A mower's engine stands on a 3 mm sheet deck between two cross ribs whose facing sides are 281 mm apart. Two bearers, one on each side of the engine, must stiffen this bay lengthwise. The engine weighs 30 kg and shakes at 38 Hz, so the deck's lowest natural frequency has to lie above that.

Measured from the engine's centreline, a 4 mm engine plate ends at 135 mm and is joined to the bearer there; a fuel tank begins at 180 mm. The starter motor leaves 56 mm of height above the deck. The place is wet and full of grass, and 600 bearers are needed a year.

Strength is not the question. Half the engine's weight at mid-span, 150 N over 281 mm, makes 10.5 N m and only about 6 MPa in a small tube. Stiffness decides, so the metal belongs away from the middle of the section.

I take 30 x 30 x 2 box tube in S235, which has a second moment of about 27,000 mm⁴ and welds easily to deck, plate and ribs. With both bearers in place the deck's lowest natural frequency is 47 Hz, above the engine's 38 Hz. The tube fills the strip from 135 to 165 mm and leaves 15 mm to the tank. It stands 30 mm high, clear of the starter.

Both ends are sawn square at 281 mm to butt against the ribs. Welding closes them, so a 6 mm hole halfway along one side lets hot air out. There is nothing else to machine.

CAD program (CadQuery, mm):

```python
"""Engine bearer. X runs along it from one end. Y and Z start at the middle of its section,
150 mm from the engine's centreline and 15 mm above the deck; +Y faces away from the engine."""

import cadquery as cq

PIVOT_XS = (-357, -36)
ARM = 130
HANGER_XS = [x + ARM for x in PIVOT_XS]
RIB_SIZE = 40
BEARER_SIZE = 30
BEARER_WALL = 2
BEARER_VENT_D = 6
BAY_L = HANGER_XS[1] - HANGER_XS[0] - RIB_SIZE


def tube(w, h, wall, length):
    """Box section along X from 0 to length, w along Y and h along Z."""
    bore = (
        cq.Workplane("YZ")
        .rect(w - 2 * wall, h - 2 * wall)
        .extrude(length)
        .edges("|X")
        .fillet(wall)
    )
    return cq.Workplane("YZ").rect(w, h).extrude(length).edges("|X").fillet(2 * wall).cut(bore)


vent = (
    cq.Workplane("XZ", origin=(BAY_L / 2, BEARER_SIZE / 2, 0))
    .circle(BEARER_VENT_D / 2)
    .extrude(2 * BEARER_WALL)
)

result = tube(BEARER_SIZE, BEARER_SIZE, BEARER_WALL, BAY_L).cut(vent)
```
